This is the container of a towed spreader. It must hold at least 180 L of granules at up to 1.2 kg/L, brim-full, and let them slide out even when damp. The datum is its foot, on the upright axis. There it stands on a round floor plate of 210 mm diameter, whose outlets reach 85 mm from the axis. Three pads carry it, each leaning outward at 30 degrees from upright. The two side pads have M10 bolts at 455 and 524 mm height, 363 and 402 mm from the axis; the front pad has one M10 bolt at 415 mm height and 340 mm. The filling edge may stand 830 mm above the foot at most, and the whole must stay within 600 mm of the axis. It is used outdoors and hosed down. The maker, a sheet-metal shop, needs 600 a year.

The pads lean at 30 degrees, and a cone of that slope carried down to the floor ends at 200 mm diameter. That leaves 5 mm of floor plate outside it for the weld. Its wall stands 60 degrees to the ground, steep enough for damp granules.

Such a cone unrolls to exactly half a ring. I make it 671 mm high, so the blank has a radius of 975 mm and comes out of one 1 x 2 m sheet. It holds 205 L.

The material is 2 mm S235. The full load of 2,500 N, hung on the foot alone, would pull with 2 MPa. The bolts are the harder case, so doublers are welded inside behind them.

The five 11 mm holes are laser cut in the flat. The blank is then rolled in small steps and butt-welded down the rear, away from every bolt, and powder coated. Where the paint chips, the steel will rust.

The part in CadQuery (millimetres):

```python
"""Hopper. One blank, rolled and butt-welded down the rear.

The foot lies at z = 412, so heights above the foot are z - 412; x points forward.
"""

import math
import cadquery as cq

THIN = 2
CLEAR = {6: 6.6, 8: 9, 10: 11, 12: 12.5, 14: 14.5}  # bolt holes
HEAD_TOP = 862
HEAD_BOLT_DOWN = 40
CONE_ANGLE = 30
FLOOR_Z = 412
FLOOR_R = 100
HOPPER_TOP = 1083
SEAM_GAP = 0.2
STAY_BOLTS_Z = (867, 936)
SIDES = (-1, 1)  # right, left


def sin(angle):
    return math.sin(math.radians(angle))


def cos(angle):
    return math.cos(math.radians(angle))


def tan(angle):
    return math.tan(math.radians(angle))


def cone_r(z):
    return FLOOR_R + (z - FLOOR_Z) * tan(CONE_ANGLE)


CONE_BOLTS = [(0, HEAD_TOP - HEAD_BOLT_DOWN * cos(CONE_ANGLE)), *[(side * 90, z) for side in SIDES for z in STAY_BOLTS_Z]]  # azimuth, z


def bolt_hole(azimuth, z):
    """A cutter square to the wall, at a place on the outside of the hopper."""
    wall = cq.Plane(origin=(cone_r(z), 0, z), xDir=(0, 1, 0), normal=(cos(CONE_ANGLE), 0, -sin(CONE_ANGLE)))
    return (
        cq.Workplane(wall)
        .circle(CLEAR[10] / 2)
        .extrude(2 * THIN, both=True)
        .rotate((0, 0, 0), (0, 0, 1), azimuth)
    )


# the wall's section, drawn at the rear, where the seam is
hopper = (
    cq.Workplane("XZ")
    .polyline([
        (-FLOOR_R, FLOOR_Z),
        (-cone_r(HOPPER_TOP), HOPPER_TOP),
        (-cone_r(HOPPER_TOP) + THIN * cos(CONE_ANGLE), HOPPER_TOP + THIN * sin(CONE_ANGLE)),
        (-FLOOR_R + THIN * cos(CONE_ANGLE), FLOOR_Z + THIN * sin(CONE_ANGLE)),
    ])
    .close()
    .revolve(360, (0, 0, 0), (0, 1, 0))
)

for azimuth, z in CONE_BOLTS:
    hopper = hopper.cut(bolt_hole(azimuth, z))

seam = (
    cq.Workplane("XY")
    .box(HOPPER_TOP, SEAM_GAP, 2 * HOPPER_TOP, centered=(False, True, False))
    .translate((-HOPPER_TOP, 0, 0))
)
hopper = hopper.cut(seam)

result = hopper
```
